A fan sucks room air through a finned condenser, but the space between fins and fan shroud is open at the top. Air would be drawn in there without passing the fins. This part closes it. Datum, in mm: x from the centre line, y forward from the shroud's front face, z from the condenser's mid-height.
- The fins fill x ±78.4, y 26.5 to 66.5, and reach up to z 100.
- Sheet-metal plates close the duct's sides, with inner faces at x ±80 from y 0 to 59, up to z 105.
- The shroud has holes for 4 mm rivets at x ±50, z 113. They are set from behind.
- A drain fitting hangs above, from z 107 up, forward of y 18.
- No load but its own weight and the fan's slight suction.
- Air is at times damp.
- 1,500 a year.

Left open, the slot would measure 26.5 x 160 mm, or 42 cm², right beside the fan. Air takes the easy way, so part of the flow would miss the fins. A simple roof cures that: an angle in 1 mm galvanised steel, laser-cut, bent once and riveted to the shroud.

The roof lies 1 mm above the fins. It is 59 mm deep, so it spans the slot and then covers 32.5 of the fins' 40 mm. Air that tries to come in over the top has to creep along that narrow gap. The width is 159 mm, which leaves 0.5 mm to each side plate: enough to drop it in, too little to leak much.

The flange is 20 mm high and turns up. There it meets the rivet holes, stays out of the air stream and stands behind the drain fitting. The load is next to nothing, so the sheet needs no further stiffening.

The model, in OpenSCAD:

```openscad
// Baffle. x and y as in the brief; z = 0 is the roof's underside,
// 101 mm above the condenser's mid-height.

$fn = 96;

THIN = 1;
BEND_R = 1.5;
RIVET_HOLE = 4.1;

END_X = 80;
END_L = 59;
FLANGE_H = 20;
BAFFLE_RIVETS = [for (side = [-1, 1]) [side * 50, 12]];  // x, z

width = 2 * END_X - 1;
bend = BEND_R + THIN;
eps = 0.1;

// Points of a quarter arc around the centre of the bend.
function bend_arc(r, from, to) =
    let (steps = $fn / 4)
    [for (i = [0 : steps])
        let (a = from + (to - from) * i / steps)
        [bend + r * cos(a), bend + r * sin(a)]];

// Section of the sheet: y to the right, z up.
module section() {
    polygon(concat(
        bend_arc(bend, 180, 270),
        [[END_L, 0], [END_L, THIN]],
        bend_arc(BEND_R, 270, 180),
        [[THIN, FLANGE_H], [0, FLANGE_H]]
    ));
}

difference() {
    rotate([90, 0, 90])
        linear_extrude(width, center = true)
            section();

    for (p = BAFFLE_RIVETS)
        translate([p[0], -eps, p[1]])
            rotate([-90, 0, 0])
                cylinder(d = RIVET_HOLE, h = THIN + 2 * eps);
}
```
